This is the outer half of a split wheel rim for a tubed 4.10/3.50-4 tyre at 2 bar, on a pipe crawler. Yearly need: 600.

Measure z outward from the wheel's mid-plane, where the inner half meets yours.
- Tyre: bead seat 101.6 mm in diameter. The bead's side stands about 31 mm from the mid-plane and needs a flange out to at least 120 mm.
- Hub: 30 mm pilot. Four M6 bolts on a 60 mm circle at 45°, and four M5 screws on the same circle at 0°.
- A flat clamp plate, 84 mm across and 7.9 mm thick, presses on your outer face.
- The tube's valve stem, 7.6 mm thick, leaves through the bead seat at z 15, in line with one M5 screw.

The tyre pushes the flange outward with about 4.2 kN. Water and grit get everywhere.

A dish with a flange, 600 times a year, is too few for press tools but suits spinning, which needs one mandrel. Aluminium 5052-H32 forms well and resists water; it is anodised afterwards.

The sheet is 2.66 mm thick. Alone, the flat disc would bend under the tyre's 4.2 kN: about 400 N mm per mm at the screw circle gives 6 × 400 / 2.66² = 340 MPa, well over this alloy's yield. The clamp plate carries that bending, so the disc stays flat under it and turns into the barrel just outside the plate's edge, with a 5 mm inside radius.

The barrel is 101.6 mm outside. It flares through 80° into a straight lip that ends at 124 mm, which keeps the bead in. The bolt holes are clearance holes, 6.6 and 5.5 mm. A 9 mm hole lets the valve stem through.

The model, in build123d:

```python
"""Rim half."""

from math import cos, pi, radians, sin
from build123d import *

CLEAR = {2: 2.4, 2.5: 2.9, 3: 3.4, 4: 4.5, 5: 5.5, 6: 6.6, 8: 9}
RIM_R, RIM_T, RIM_BARREL, RIM_BEND, RIM_FLARE_R, RIM_FLARE, RIM_LIP = 50.8, 2.66, 27, 5, 7, 80, 8  # 4 inch rim
RIM_PILOT = 30
RIM_BOLT_R = 30
VALVE_Z = 15
VALVE_D = 9
DOWN = (Align.CENTER, Align.CENTER, Align.MAX)


def facing(way, points):
    """Places at the points, each with its z along the way."""
    return [Plane(p, z_dir=way).location for p in points]


def polar(r, count, first=0):
    return [(r * cos(radians(first + 360 * k / count)), r * sin(radians(first + 360 * k / count))) for k in range(count)]


def hole(places, d, depth, lead=0):
    """Holes that go down from each place, with a 90 degree lead-in."""
    with Locations(*places):
        Cylinder(d / 2, depth, align=DOWN, mode=Mode.SUBTRACT)
        if lead:
            Cone(d / 2, d / 2 + lead, lead, align=DOWN, mode=Mode.SUBTRACT)


RIM_BOLTS, RIM_SCREWS = polar(RIM_BOLT_R, 4, 45), polar(RIM_BOLT_R, 4)  # the bolts hold the wheel on its hub, the screws hold the rim together


def rim_line(out):
    """The rim half's profile from the pilot to the lip, `out` from its inner face: line, arc, line, arc, line."""
    r, a = RIM_R - RIM_T, radians(RIM_FLARE)
    bend = lambda t: (r - RIM_BEND + (RIM_BEND + out) * sin(t), RIM_T + RIM_BEND - (RIM_BEND + out) * cos(t))
    flare = lambda t: (r + RIM_FLARE_R - (RIM_FLARE_R - out) * cos(t), RIM_BARREL + (RIM_FLARE_R - out) * sin(t))
    return [(RIM_PILOT / 2, RIM_T - out), bend(0), bend(pi / 4), bend(pi / 2), flare(0), flare(a / 2), flare(a),
            (flare(a)[0] + RIM_LIP * sin(a), flare(a)[1] + RIM_LIP * cos(a))]


valve = True

with BuildPart() as p:
    with BuildSketch(Plane.XZ):
        with BuildLine():
            for q in (rim_line(0), rim_line(RIM_T)):
                Line(q[0], q[1])
                ThreePointArc(*q[1:4])
                Line(q[3], q[4])
                ThreePointArc(*q[4:7])
                Line(q[6], q[7])
            for k in (0, -1):
                Line(rim_line(0)[k], rim_line(RIM_T)[k])
        make_face()
    revolve(axis=Axis.Z)
    hole([(x, y, RIM_T) for x, y in RIM_BOLTS], CLEAR[6], RIM_T)
    hole([(x, y, RIM_T) for x, y in RIM_SCREWS], CLEAR[5], RIM_T)
    if valve:
        hole(facing((1, 0, 0), [(RIM_R + 1, 0, VALVE_Z)]), VALVE_D, 6)

result = p.part
```
